- Closes the rear mouth of a robot's shoulder, behind the motor.
- The mouth is a machined ring, 214 mm outside with a 7 mm wall. Four M5 threads, 12 deep, lie on a 199 mm circle at 45°, in bosses 24 mm wide inside the wall. A 1 mm gasket goes between, 0.8 as fitted.
- Inside, a cable bundle 22 mm thick loops out to 63 mm beyond the ring, within 88 mm of the axis and midway between two of the screws. It moves slightly and must not rub.
- Knocks and leaning hands are the only load.
- Overspray is wiped off each shift, so the outside should be smooth and match the painted arm.
- Fitters remove it to reach the motor.
- Needed: 400 a year.

The loop sets the depth. At 82 mm long with a 6 mm end wall, the cap leaves about 14 mm beyond the cables.

It is sand-cast in A356 like a deep pan, with 1.2° of draft outside and 1.8° inside, a 22 mm round at the edge for wiping, and paint to match the arm. Only the joint face, the screw seats and the screw holes are machined. A 6 mm wall casts well and shrugs off knocks.

The screws lie on a 199 mm circle, right at the wall, so each has a 22 mm boss inside. Without more, they would have to run nearly the full depth of the cap. A notch 12 mm wide over each one lets the head sit 14 mm above the joint instead, so a plain M5 × 25 reaches 10.2 mm into the thread. The notches are open to the outside, so they wipe out and the mould draws.

CAD program (CadQuery, mm):

```python
"""Turret cap."""

import math
import cadquery as cq

DRAFT = 1.2               # degrees; the outside and the notches lean by it, the inside by half as much again
SLOPE = math.tan(math.radians(DRAFT))
INNER_DRAFT = math.degrees(math.atan(1.5 * SLOPE))

r, long, edge, wall, pcd = 107, 82, 22, 6, 199
boss, notch, seat, spot = 22, 12, 14, 10
screw = 5.5               # M5 clearance

inner, high = r - wall, long - wall

# a notch over each screw
notches = (
    cq.Workplane("XY", origin=(0, 0, seat + 2))
    .polarArray(pcd / 2 + 10, 45, 360, 4)
    .slot2D(20 + notch, notch)
    .extrude(long, taper=-DRAFT)
)

skin = (
    cq.Workplane("XY")
    .circle(r)
    .extrude(long, taper=DRAFT)
    .edges(">Z")
    .fillet(edge)
    .cut(notches)
)

bosses = (
    cq.Workplane("XY")
    .polarArray(pcd / 2, 45, 360, 4)
    .circle(boss / 2)
    .extrude(high, taper=-INNER_DRAFT)
)

room = (
    cq.Workplane("XY")
    .circle(inner)
    .extrude(high, taper=INNER_DRAFT)
    .edges(">Z")
    .fillet(edge - wall)
    .cut(bosses)
)

cap = (
    skin.cut(room)
    .copyWorkplane(cq.Workplane("XY", origin=(0, 0, seat + 2)))
    .polarArray(pcd / 2, 45, 360, 4)
    .cboreHole(screw, spot, 2)
)

result = cap
```
